A bracket on the front of a sprayer carries its spray cannon. This bar closes the bracket's frame at the rear and takes half of the cannon's mounting plate.
- It sits between two side bars of 25 mm square tube, with 342 mm between their facing sides. All tops lie in one plane, as the plate rests on them.
- The plate is held by two M6 bolts, 155 mm to either side of the bar's middle. They run vertically right through, with nuts below.
- Cannon weight at a bump and hard braking together load the bar with up to 1,050 N, up or down, through those bolts.
- Wet with spray and rain.
- 200 a year.

The bolts sit only 16 mm from the welded ends, so there is little to bend. 525 N x 16 mm is 8.4 N m. Where the bolt holes weaken the tube it still has about 0.71 cm³, and the stress is about 12 MPa. Strength doesn't choose the section, so I take the side bars' own: 25 x 25 x 2 mm tube in S235. The tops come level by themselves, and the saw runs one stock for the whole frame.

The ends are square cuts at 342 mm, with no mitres to match.

A bolt drawn up through a 2 mm wall would dish it and work loose. Each hole is therefore drilled 12.2 mm through both walls, for a 12 mm sleeve that takes the bolt's squeeze.

The part in FreeCAD (millimetres):

```python
"""Rear bar."""

import FreeCAD as App
import Part
from FreeCAD import Vector

X = Vector(1, 0, 0)
SQUARE = (25, 25, 2, 3)
SLEEVE = {6: 12, 8: 14, 10: 16}
SLEEVE_HOLE = {d: outside + 0.2 for d, outside in SLEEVE.items()}
PAN_Y = -870
BRACKET_W = 400
BRACKET_Y0 = -1010
CHEEK_T = 4
BRACKET_IN = BRACKET_W / 2 - CHEEK_T
PAN_BOLTS = (155, PAN_Y - BRACKET_Y0 - SQUARE[0] / 2)


def holes(shape, d, points, reach=(-1000, 1000)):
    """Holes along z; points are the two other coordinates in the order x, y."""
    drills = [Part.makeCylinder(d / 2, reach[1] - reach[0], Vector(x, y, reach[0])) for x, y in points]
    return shape.cut(drills)


def rounded_bar(w, h, r, length):
    """A solid bar along x about the origin, with its long edges rounded."""
    box = Part.makeBox(length, w, h, Vector(-length / 2, -w / 2, -h / 2))
    long_edges = [e for e in box.Edges if abs(e.CenterOfMass.dot(X)) < 1e-6]
    return box.makeFillet(r, long_edges)


def sawn(section, length):
    """A length of tube along x about the origin."""
    w, h, wall, r = section
    outside = rounded_bar(w, h, r, length)
    inside = rounded_bar(w - 2 * wall, h - 2 * wall, r - wall, length + 2 * w)
    return outside.cut(inside)


length = 2 * (BRACKET_IN - SQUARE[0])

bar = sawn(SQUARE, length)
bar = holes(bar, SLEEVE_HOLE[6], [(-PAN_BOLTS[0], 0), (PAN_BOLTS[0], 0)])

result = bar
Part.show(result)
```
